The foot housing of a robot arm carries the first joint's drive and the arm's sockets, indoors, 200 a year; from the drive's axis at the foot plane (y rearward), its mounting plate has M8 threads at x ±82, y -30 and 110, and 6 mm dowels at x ±82, y 40. The drive enters from above with a 99.98 mm rim, 21 mm deep below a seam at z 140, hangs 101 mm below it (brake release at x -24.5, z 44, worked from outside), and has two 6 mm round keys at 240° and 300°, 10 mm long and 2 mm proud, and four radial M4 threads at z 125.5 (45°, 135°, 195°, 345°). An 88 x 60 mm socket panel sits at y 152, z 36, an 8 mm high trim ring of 107 mm bore lies under the seam, and a 70 x 6 mm light shows on each side; the arm loads the foot with 280 N m of tilt and 150 N m of twist.

A hollow, flared body at 200 a year suits sand casting in A356, with one core and 4 mm walls. The foot stays open, so the drive can be plugged in from below. Two ledges 12 mm thick take the bolts: 280 N m over rows 140 mm apart is 1 kN a bolt.

The port is bored to 100 mm above a thicker collar, with two milled keyways. At 150 N m each key presses with 150 / (2 × 0.049) = 1.5 kN on 2 × 10 mm, or 77 MPa.

Two close round holes 164 mm apart would demand that both pieces match to hundredths. So one dowel has a 6.02 mm reamed hole, and the other a slot of the same width and 7.02 mm long.

The rear is milled flat with a 72 x 44 mm window, which leaves an 8 mm land for the panel's M3 threads. Slots for the lights, a 6 mm hole to reach the brake and an M5 earth thread complete it.

The part in FreeCAD (millimetres):

```python
"""Base."""

import FreeCAD as App
import Part
from FreeCAD import Vector
from math import cos, radians, sin, tan

SHOULDER_HEIGHT = 333
SHOULDER_TUBE = 193
BASE_HEIGHT = SHOULDER_HEIGHT - SHOULDER_TUBE
GAP = 0.5
LEAD = 0.5
PRESS = 0.02
WALL = 4
COLLAR = 4
AROUND = 16
BASE_ROWS = (
    (-70, -4, 162, -4, 72, (2.8, 4.5)), (-68, 20, 160, 20, 70, (2.8, 4.5)), (-65, 45, 158, 45, 67, (3, 4.5)),
    (-62, 70, 156, 70, 64, (3.1, 4.5)), (-60, 88, 142, 88, 62, (3, 3.5)), (-58.5, 99, 100, 99, 59, (2.6, 2.6)),
    (-57, 108, 63, 108, 57, 2), (-56, 119, 56, 119, 56, 2), (-55.5, 131, 55.5, 131, 55.5, 2), (-55, 144, 55, 144, 55, 2))
FOOT_W, FOOT_T, FOOT_R, FOOT_BOLT_X, FOOT_BOLT_Y, FOOT_PIN_Y = 190, 12, 13, 82, (-30, 110), 40
FOOT_SLOT = 1  # the second foot dowel's room along the line of the two
BASE_BACK = 152
PANEL_W = 88
PANEL_H = 60
PANEL_Z = 36
PANEL_RIM = 8
RING_D, RING_BORE, RING_H = 115, 107, 8
LIGHT_X = 64
LIGHT_Z = 62
LIGHT_TILT = 7
LIGHT_L = 70
LIGHT_W = 6
LIGHT_T = 5
EARTH_THREAD, EARTH_AT = 5, (1, 14, 10)
SHELL, RIM, THROAT, SEAT, SCREW_Z, RADIAL = 110, 100, 96, 21, 14.5, 4
SCREWS, KEYS, KEY_D = (45, 135, 195, 345), (240, 300), 6
BACK = -67
BOLT_R = 24.5
KEY_SINK = 1
END_T = 9
BOLT_STROKE = 2.5
UNLOCK_D = 6
UNLOCK_TURN = 150
MAGNET_D = 14
MAGNET_L = 22
MAGNET_SEAT = 3
PITCH = {3: 0.5, 5: 0.8}
CLEAR = {4: 4.5, 8: 9}
SUNK = 0.4  # screw heads lie this far under the face
X, Y, Z = Vector(1, 0, 0), Vector(0, 1, 0), Vector(0, 0, 1)


def pos(x, y, z):
    return App.Placement(Vector(x, y, z), App.Rotation())


def rot(axis, angle):
    return App.Placement(Vector(0, 0, 0), App.Rotation(axis, angle))


def placed(shape, place):
    return shape.transformed(place.toMatrix())


def polar(r, angle):
    return r * cos(radians(angle)), r * sin(radians(angle))


def radial(d, z, angles):
    """Places round a barrel, looking outward."""
    return [rot(Z, a) * pos(d / 2, 0, z) * rot(Y, 90) for a in angles]


def turned(points):
    """A round piece, from (diameter, z) points."""
    corners = [Vector(d / 2, 0, z) for d, z in points]
    return Part.Face(Part.makePolygon(corners + corners[:1])).revolve(Vector(0, 0, 0), Z, 360)


def drill(shape, places, d, depth, sink=0, tap=False):
    """Cuts a hole pattern. Under a thread the tap drill runs on by three pitches."""
    line = [(d, 0)]
    if sink:
        line = [(sink + 2, sink / 2), (sink + 2, 1), (d, (d - sink) / 2)]
    line.append((d, -depth))
    if tap:
        pitch = PITCH[d]
        line += [(d - pitch, -depth), (d - pitch, -depth - 3 * pitch)]
    cutter = turned(line + [(0, line[-1][1]), (0, line[0][1])])
    return shape.cut([placed(cutter, p) for p in places])


def rounded_rectangle(w, h, r, z=0):
    x, y = w / 2 - r, h / 2 - r
    centres = [Vector(x, y, z), Vector(-x, y, z), Vector(-x, -y, z), Vector(x, -y, z)]
    edges = []
    for k, centre in enumerate(centres):
        out = Vector(*polar(r, 90 * k + 90), 0)
        edges.append(Part.makeCircle(r, centre, Z, 90 * k, 90 * k + 90))
        edges.append(Part.LineSegment(centre + out, centres[(k + 1) % 4] + out).toShape())
    return Part.Wire(edges)


def slot(separation, d):
    """The face of a slot along x, from the distance of its centres and its width."""
    x, r = separation / 2, d / 2
    return Part.Face(Part.Wire([
        Part.makeCircle(r, Vector(x, 0, 0), Z, -90, 90),
        Part.LineSegment(Vector(x, r, 0), Vector(-x, r, 0)).toShape(),
        Part.makeCircle(r, Vector(-x, 0, 0), Z, 90, 270),
        Part.LineSegment(Vector(-x, -r, 0), Vector(x, -r, 0)).toShape()]))


def ring_of_points(ay, az, by, bz, half, fullness):
    """A section of a flowing body: a superellipse between its inner and its outer edge."""
    points = []
    for k in range(AROUND):
        c, s = polar(1, 360 * k / AROUND)
        n = fullness[c < 0] if isinstance(fullness, tuple) else fullness
        r = (abs(c) ** n + abs(s) ** n) ** (-1 / n)
        t = (1 - r * c) / 2
        points.append(Vector(half * r * s, ay + (by - ay) * t, az + (bz - az) * t))
    return points


def spline(q, start, end):
    """A cubic spline through five points at the parameters 0 to 4, with the derivatives at its ends."""
    first, last = q[0] + start / 3, q[4] - end / 3
    a, b = q[1] * 12 - first * 3, q[3] * 12 - last * 3
    middle = (q[2] * 42 - a - b) / 24
    poles = [q[0], first, (a - middle * 2) / 7, middle, (b - middle * 2) / 7, last, q[4]]
    curve = Part.BSplineCurve()
    curve.buildFromPolesMultsKnots(poles, [4, 1, 1, 1, 4], [0, 1, 2, 3, 4], False, 3)
    return curve.toShape()


def skin(rows, wall=0):
    """A solid lofted through faired sections; with wall, the room inside it."""
    given = [ring_of_points(*row) for row in rows]
    if rows[0][1] < rows[-1][1]:
        given.reverse()
    net = [given[0]]
    for k in range(1, len(given)):
        net.append([(a + b) / 2 for a, b in zip(given[k - 1], given[k])])
        net.append([(a + b * 6 + c) / 8 for a, b, c in zip(*given[k - 1:k + 2])] if k < len(given) - 1 else given[k])
    sections, quarter = [], AROUND // 4
    for i, row in enumerate(net):
        before, after = net[max(i - 1, 0)], net[min(i + 1, len(net) - 1)]
        ahead = [b - a for a, b in zip(before, after)]
        if i in (0, len(net) - 1):
            square = (row[quarter] - row[0]).cross(row[2 * quarter] - row[0])
            ahead = [square * square.dot(ahead[0])] * AROUND
        p = [q - ahead[k].cross(row[(k + 1) % AROUND] - row[k - 1]).normalize() * wall for k, q in enumerate(row)] * 2
        ways = [((p[k + 1] - p[k - 1]) * 8 - p[k + 2] + p[k - 2]) / 12 for k in range(AROUND + 2)]
        sections.append(Part.Wire([spline(p[k:k + quarter + 1], ways[k], ways[k + quarter])
                                   for k in range(1, AROUND, quarter)]))
    return Part.makeLoft(sections, True, False, False, 8)


def on_skin(rows, row, k):
    """The place on a flowing body at point k of one of its sections: z points out, x along the body."""
    before, here, after = (ring_of_points(*r) for r in rows[row - 1:row + 2])
    along = (after[k] - before[k]).normalize()
    normal = along.cross(here[(k + 1) % AROUND] - here[k - 1]).normalize()
    if normal.dot(here[k] - here[k - AROUND // 2]) < 0:
        normal = normal * -1
    return App.Placement((before[k] + here[k] * 6 + after[k]) / 8,
                         App.Rotation(along, normal.cross(along), normal, "ZXY"))


BASE_PORT = pos(0, 0, BASE_HEIGHT)
PANEL_AT = pos(0, BASE_BACK, PANEL_Z) * rot(X, -90) * rot(Z, 180)
LIGHTS_AT = [rot(Z, a) * pos(LIGHT_X, 0, LIGHT_Z) * rot(Y, 90 - LIGHT_TILT) * pos(0, 0, -LIGHT_T) for a in (0, 180)]


def unlock_hole(shape):
    """A forked wedge pushed in here lifts the brake bolt by its release screw."""
    screw = BASE_PORT * pos(-BOLT_R, 0, BACK - END_T + MAGNET_SEAT - MAGNET_L - BOLT_STROKE / 2)
    return drill(shape, [screw * p for p in radial(SHELL, 0, [UNLOCK_TURN])], UNLOCK_D, SHELL / 2 - MAGNET_D)


def port_collar(room):
    """Narrows the room being built to the port's throat, which leaves a collar in the casting."""
    collar = turned([(THROAT, 8), (THROAT, -SEAT - COLLAR), (SHELL - 4, -SEAT - 2 * COLLAR), (SHELL - 4, 8)])
    return room.cut(placed(collar, BASE_PORT))


def bore_port(shape):
    """Faces and bores the port of the link being built, and cuts its keyways and radial holes."""
    bore = turned([(RIM, -SEAT), (RIM, -GAP - LEAD), (RIM + 2 * LEAD, -GAP), (SHELL + 6, -GAP), (SHELL + 6, 5),
                   (0, 5), (0, -SEAT)])
    # the seam of the bore falls in a keyway
    shape = shape.cut(placed(bore, BASE_PORT * rot(Z, KEYS[0])))
    # the cone of the countersinks runs on by proud, through the curved skin
    proud = 1
    screws = [BASE_PORT * p * pos(0, 0, proud) for p in radial(SHELL, -SCREW_Z, SCREWS)]
    shape = drill(shape, screws, CLEAR[RADIAL], 7 + proud, sink=2.24 * RADIAL + 2 * (SUNK + proud))
    # Two round keys carry the torque from a drive to its link, and let it go in one way only.
    keys = [BASE_PORT * rot(Z, a + 180) * pos(KEY_SINK - RIM / 2, 0, -GAP) for a in KEYS]
    return drill(shape, keys, KEY_D + PRESS, SEAT - GAP, sink=KEY_D + 2 * LEAD)


FOOT_BOLTS = [(side * FOOT_BOLT_X, y) for side in (1, -1) for y in FOOT_BOLT_Y]
FOOT_PINS = [(side * FOOT_BOLT_X, FOOT_PIN_Y) for side in (1, -1)]
PANEL_SCREWS = [pos(x * (PANEL_W - PANEL_RIM) / 2, y * (PANEL_H - PANEL_RIM) / 2, 0) for x in (1, -1) for y in (1, -1)]


def base_body():
    """The flared housing and its two bolting ledges, with stock under the foot."""
    length = FOOT_BOLT_Y[1] - FOOT_BOLT_Y[0] + 2 * FOOT_R
    inset = (FOOT_T + 6) * tan(radians(2))
    foot = Part.makeLoft([
        rounded_rectangle(FOOT_W, length, FOOT_R, -6),
        rounded_rectangle(FOOT_W - 2 * inset, length - 2 * inset, FOOT_R - inset, FOOT_T)], True, True)
    return skin(BASE_ROWS).fuse(foot.translated(Vector(0, FOOT_PIN_Y, 0)))


def base_room():
    room = port_collar(skin(BASE_ROWS, WALL))
    return room.cut(Part.makeBox(200, 30, 200, Vector(-100, BASE_BACK - 6, PANEL_Z - 100)))


def foot_holes(shape):
    shape = drill(shape, [pos(*p, 0) * rot(X, 180) for p in FOOT_BOLTS], CLEAR[8], FOOT_T)
    return drill(shape, [pos(*FOOT_PINS[0], 0) * rot(X, 180)], 6 + PRESS, FOOT_T)


def foot_slot():
    """The first dowel places the base in a reamed hole; the second clocks it in a slot of the same width."""
    return slot(FOOT_SLOT, 6 + PRESS).translated(Vector(*FOOT_PINS[1], 0))


def panel_taps(shape):
    return drill(shape, [PANEL_AT * p for p in PANEL_SCREWS], 3, 8, tap=True)


def earth_hole(shape):
    """Takes the screw of a functional earth strap."""
    row, spot, beyond = EARTH_AT
    return drill(shape, [on_skin(BASE_ROWS, row, spot) * pos(beyond, 0, 1)], EARTH_THREAD, 2 * WALL, tap=True)


base = base_body().cut(Part.makeBox(400, 400, 50, Vector(-200, -150, -50)))
base = base.cut(base_room())
base = bore_port(base)
land = BASE_HEIGHT - GAP - RING_H
base = base.cut(turned([(RING_BORE, land), (RING_D, land), (RING_D, BASE_HEIGHT), (RING_BORE, BASE_HEIGHT)]))
base = base.cut(Part.makeBox(200, 30, 200, Vector(-100, BASE_BACK, PANEL_Z - 100))).removeSplitter()
window = Part.Face(rounded_rectangle(PANEL_W - 2 * PANEL_RIM, PANEL_H - 2 * PANEL_RIM, 6)).extrude(Vector(0, 0, -8))
base = base.cut(placed(window, PANEL_AT))
light = slot(LIGHT_L - LIGHT_W, LIGHT_W + 0.2).extrude(Vector(0, 0, 16))
base = base.cut([placed(light, at * pos(0, 0, -8)) for at in LIGHTS_AT])
base = base.cut(foot_slot().extrude(Vector(0, 0, FOOT_T)))
base = foot_holes(base)
base = panel_taps(base)
base = unlock_hole(base)
base = earth_hole(base)

result = base
Part.show(result)
```
